A wheel arm of a tracked robot rocks through 24° on this post, in mud and water, and loads it with up to 860 N across. The post bridges 60.5 mm from the hull wall's outer face, where a 12.2 mm hole passes 5 mm of steel, to a side plate held by an M6 screw. The arm's two plain bushes have a 14 mm bore, measure 28 mm over their flanges and run next to the plate; on one post in five a spring's hook of 5 mm wire also pulls 750 N across, 16.5 mm from the wall. The yearly need is 600.

The bearing surface runs bare in mud, where a coating would wear off and plain steel would rust into the bushes. So the post is turned from 304 stainless, which can still be welded to the hull.

The outer 28.4 mm is the journal, 13.95 mm across, giving the bushes 0.05 mm of play and 0.4 mm of end float. The inner part is 16 mm across, and its shoulder stops the inner flange. Held at both ends, the post would see 860 × 60.5 / 4 = 13 N m with the load at mid-span, or about 60 MPa where the journal is still hollow. The post with the spring is worse off: if both loads pulled the same way, its groove, with only 2 mm of wall round the 9 mm hole, would see 8.4 + 8.4 = 17 N m, or about 100 MPa. That is half of the 200 MPa or so at which 304 yields.

A groove 6 mm wide and 13 mm across keeps the spring's hook in line. Every post has it, so there is only one kind to make and fit. The 12 mm spigot locates the post for welding, a 9 mm hole from that end saves weight, and the outer end is tapped M6.

The part in FreeCAD (millimetres):

```python
"""Pivot post. Its outer half is an arm's journal. The front spring hooks into the groove of the foremost."""

import FreeCAD as App
import Part
from FreeCAD import Vector

PITCH = {3: 0.5, 4: 0.7, 5: 0.8, 6: 1, 8: 1.25, 12: 1.75}  # ISO 261 coarse threads
POST_EDGE = 0.3
SHEET = 2
HULL_W = 400
WALL_X = HULL_W / 2
DOUBLER_T = 3
TRACK_W, TRACK_GAP = 87, 16
TRACK_X = WALL_X + TRACK_GAP + TRACK_W / 2
ARM_GAP = 2
PLATE_X = TRACK_X + ARM_GAP / 2
POST_L = PLATE_X - WALL_X
POST_D = 16
POST_NECK = 13
POST_THREAD = 16
POST_FOOT, POST_HOLLOW = (12, SHEET + DOUBLER_T), (9, 38)  # a spigot through wall and doubler, drilled out to save weight
BUSH = (14, 16, 12, 22, 1)  # bore, seat, length, flange, its thickness
PIVOT_SLEEVE_L = 26
PIVOT_FLOAT = 0.2
PIVOT_PLAY = 0.05
JOURNAL_L = PIVOT_SLEEVE_L + 2 * (BUSH[4] + PIVOT_FLOAT)
HOOK_GROOVE = 6
FRONT_SPRING = {"x": 216.5, "wire": 5, "outer": 29, "coils": 13.5, "free": 108.5}  # 34 N/mm: 150 to 415 N at the wheel, which the track's tension doesn't lift


def rims(part, *where):
    """The circular edges about Z with these (diameter, z)."""
    return [e for e in part.Edges if isinstance(e.Curve, Part.Circle) and any(abs(e.Curve.Radius - d / 2) < 1e-3 and (e.Curve.Center - Vector(0, 0, z)).Length < 1e-3 for d, z in where)]


def groove(d, floor, z, width):
    """What a groove takes out of diameter d, from z up."""
    ring = Part.makeCylinder(d / 2 + 1, width, Vector(0, 0, z))
    return ring.cut(Part.makeCylinder(floor / 2, width, Vector(0, 0, z)))


def drilled(d, depth):
    """A blind hole down from z = 0, with the drill's point."""
    profile = Part.makePolygon([
        Vector(0, 0, 0),
        Vector(0, 0, -depth - 0.18 * d),
        Vector(d / 2, 0, -depth),
        Vector(d / 2, 0, 0),
        Vector(0, 0, 0),
    ])
    return Part.Face(profile).revolve(Vector(0, 0, 0), Vector(0, 0, 1), 360)


def tapped(d, depth):
    """A blind tapped hole down from z = 0, with its drilled run-out and the drill's point."""
    core = drilled(d - PITCH[d], depth + 3 * PITCH[d])
    return core.fuse(Part.makeCylinder(d / 2, depth, Vector(0, 0, -depth))).removeSplitter()


def post(d, length):
    """Stands on the hull's wall at z = 0, with its spigot below."""
    part = Part.makeCylinder(d / 2, length)
    part = part.fuse(Part.makeCylinder(POST_FOOT[0] / 2, POST_FOOT[1], Vector(0, 0, -POST_FOOT[1]))).removeSplitter()
    return part.makeChamfer(POST_EDGE, rims(part, (POST_FOOT[0], -POST_FOOT[1])))


def hook_z(spring, face=WALL_X):
    """Where the groove for a spring's hook begins, from this face."""
    return spring["x"] - face - HOOK_GROOVE / 2


foot, hook, hole = post(POST_D, POST_L - JOURNAL_L), groove(POST_D, POST_NECK, hook_z(FRONT_SPRING), HOOK_GROOVE), tapped(6, POST_THREAD)
lightening = drilled(*POST_HOLLOW)
lightening.rotate(Vector(0, 0, 0), Vector(1, 0, 0), 180)
lightening.translate(Vector(0, 0, -POST_FOOT[1]))
hole.translate(Vector(0, 0, POST_L))

pivot = foot.fuse(Part.makeCylinder((BUSH[0] - PIVOT_PLAY) / 2, POST_L)).removeSplitter()
pivot = pivot.makeChamfer(POST_EDGE, rims(pivot, (BUSH[0] - PIVOT_PLAY, POST_L)))
pivot = pivot.cut(hook).cut(lightening).cut(hole)

result = pivot.removeSplitter()
Part.show(result)
```
